A slim lift cylinder pushes a mast up by 1,300 mm. Its hollow ram also passes oil on to another cylinder, so the piston has to let oil through as well as push.

- Tube bore 35 H8; working pressure up to 150 bar from below, none above.
- Bought seals: a cup seal for a groove 29 mm in diameter and 7 mm wide, and a split guide ring for a groove 32 mm in diameter and 9.7 mm wide.
- Ram: 30 mm outside. Its lower end has an M20 x 1.5 thread 21 mm deep, then a smooth 16 mm bore to 43 mm depth. The joint must be oil-tight with a 12 x 2 O-ring.
- Below, the piston rests on a flat base. Oil enters there through an 8 mm hole, 3 mm off the axis.
- Above, a gland guides the ram over 35 mm and stops the piston's top face.
- At full lift the ram brings a bending moment of about 0.14 kN m into gland and piston.
- The tube will be cut to suit the piston's length.
- 600 a year.

The moment at full lift sets the length. With a 120 mm piston and the guide ring near its foot, ring and gland bear about 127 mm apart, so each takes 140 / 0.127 = 1.1 kN. On the ring that is about 3 MPa, which plastic stands. The cup seal sits near the top.

I turn it from C45 in one piece, 34.4 mm across, so that only ring and seal touch the bore. A stud on top screws into the ram, and its smooth 15.94 mm pilot carries the O-ring beyond the thread.

An 8 mm hole runs right through for the oil, widened to 16 mm over the lower 105 mm. The foot rests on a narrow rim; inside it the face is 2 mm back, so oil from the off-centre hole gets under the piston when it is fully down.

CAD program (build123d, mm):

```python
"""Side piston."""

import math
from build123d import *

LEG_TOP = 78
FOOT_Z = 25
FOOT_T = 20
HEAD_TIE_Z = 1640
FREE_LIFT, MAST_LIFT = 1300, 1300
SHEAVE_Z = 831
CROSSHEAD_H = 40
CENTRE_PILOT = (20, 10)
RAM_HEAD, RAM_THREAD, RAM_PILOT, RAM_RING_Z = (40, 25, 25), (20, 20), (16, 40), 33  # collar, its height, shank; then size and length
CYLINDERS = {
    "Centre": (60, 80, 86, 76, 25, 32, FOOT_Z + FOOT_T, FREE_LIFT / 2, SHEAVE_Z - CROSSHEAD_H / 2),
    "Side": (30, 45, 50, 42, 16, 120, LEG_TOP, MAST_LIFT, HEAD_TIE_Z - RAM_HEAD[1]),
}
TUBE_WALL = 5
RELIEF = 2.65
FEED_D = 8
SEAL, SEAL_Z, GUIDE_RING = (3, 7), -15, (1.5, 9.7)
UP = (0, 0, 1)
DOWN = (0, 0, -1)
FORE = (1, 0, 0)
HANG = (Align.CENTER, Align.CENTER, Align.MAX)


def sin(degrees):
    return math.sin(math.radians(degrees))


def tan(degrees):
    return math.tan(math.radians(degrees))


def at(x=0, y=0, z=0, way=UP):
    """A place whose z axis points along way; where that is level, its y axis points up."""
    way = Vector(way).normalized()
    across = Vector(UP).cross(way)
    return Location(Plane((x, y, z), across if across.length > 1e-6 else FORE, way))


class Outline(BaseSketchObject):
    """A polygon of corners (x, y), (x, y, radius) or (x, y, -chamfer)."""

    def __init__(self, *corners, mode=Mode.ADD):
        points, spans = [Vector(c[0], c[1]) for c in corners], []
        for k, (corner, point) in enumerate(zip(corners, points)):
            size = corner[2] if len(corner) > 2 else 0
            a, b = (points[k - 1] - point).normalized(), (points[(k + 1) % len(points)] - point).normalized()
            half = math.degrees(math.acos(max(-1, min(1, a.dot(b))))) / 2
            reach = size / tan(half) if size > 0 else -size
            crown = [point + (a + b).normalized() * (size / sin(half) - size)] if size > 0 else []
            spans.append([point + a * reach, *crown, point + b * reach])
        edges = []
        for span, following in zip(spans, spans[1:] + spans[:1]):
            if len(span) == 3:
                edges.append(Edge.make_three_point_arc(*span))
            elif (span[0] - span[1]).length > 1e-6:
                edges.append(Edge.make_line(*span))
            if (span[-1] - following[0]).length > 1e-6:
                edges.append(Edge.make_line(span[-1], following[0]))
        face = Face(Wire(edges))
        super().__init__(face if face.normal_at().Z > 0 else -face, 0, None, mode)


def span(x0, x1, y0, y1, mode=Mode.ADD, radius=0):
    Outline((x0, y0, radius), (x1, y0, radius), (x1, y1, radius), (x0, y1, radius), mode=mode)


def drilled(diameter, depth, *places, mouth=0):
    """Holes that run down each place's z axis; mouth is the diameter of a 90 degree countersink."""
    with Locations(*places):
        Cylinder(diameter / 2, depth, align=HANG, mode=Mode.SUBTRACT)
        if mouth:
            Cone(diameter / 2, mouth / 2, (mouth - diameter) / 2, align=HANG, mode=Mode.SUBTRACT)


def turned(*corners):
    """A half section (radius, z) for revolve."""
    with BuildSketch(Plane.XZ) as section:
        Outline(*corners)
    return section.sketch


def ram_stud():
    """The corners of a stud that screws into a hollow ram, from its shoulder up; an O-ring on its pilot seals in the ram's reamed bore."""
    crest, pilot, floor = RAM_THREAD[0] / 2, RAM_PILOT[0] / 2 - 0.03, RAM_PILOT[0] / 2 - 1.6
    return [(crest - 1.2, 0), (crest - 1.2, RELIEF), (crest, RELIEF), (crest, RAM_THREAD[1], -1.2), (pilot, RAM_THREAD[1]), (pilot, RAM_RING_Z), (floor, RAM_RING_Z),
            (floor, RAM_RING_Z + RELIEF), (pilot, RAM_RING_Z + RELIEF), (pilot, RAM_PILOT[1], -1), (0, RAM_PILOT[1])]


def guide_ring_z(kind):
    return 5 - CYLINDERS[kind][5]


kind = "Side"

_, tube, *_, length, _, _, _ = CYLINDERS[kind]
bore = tube / 2 - TUBE_WALL
radius, rim = bore - 0.3, bore - SEAL[0]
grooves = [corner for z, depth, width in ((guide_ring_z(kind), *GUIDE_RING), (SEAL_Z, *SEAL))
           for corner in ((radius, z), (bore - depth, z), (bore - depth, z + width), (radius, z + width))]
pilot, neck = CENTRE_PILOT[0] / 2 - 0.02, CENTRE_PILOT[1] - 2
foot = [(0, -length), (12, -length), (12, 2 - length), (radius, 2 - length, -1)]
stud = [(pilot, 0), (pilot, neck, -0.5), (6.3, neck), (6.3, neck + 4), (8, neck + 4), (8, neck + 22, -1.5), (0, neck + 22)]
if kind == "Side":
    foot, stud = [(0, 2 - length), (rim, 2 - length), (rim, -length), (radius, -length, -1)], ram_stud()
with BuildPart() as piston:
    revolve(turned(*foot, *grooves, (radius, 0, -0.3), *stud), Axis.Z)
    if kind == "Side":  # the oil goes on into the hollow ram
        drilled(FEED_D, length + RAM_PILOT[1], (0, 0, RAM_PILOT[1]))
        drilled(16, length - 15, at(z=-length, way=DOWN))

result = piston.part
```
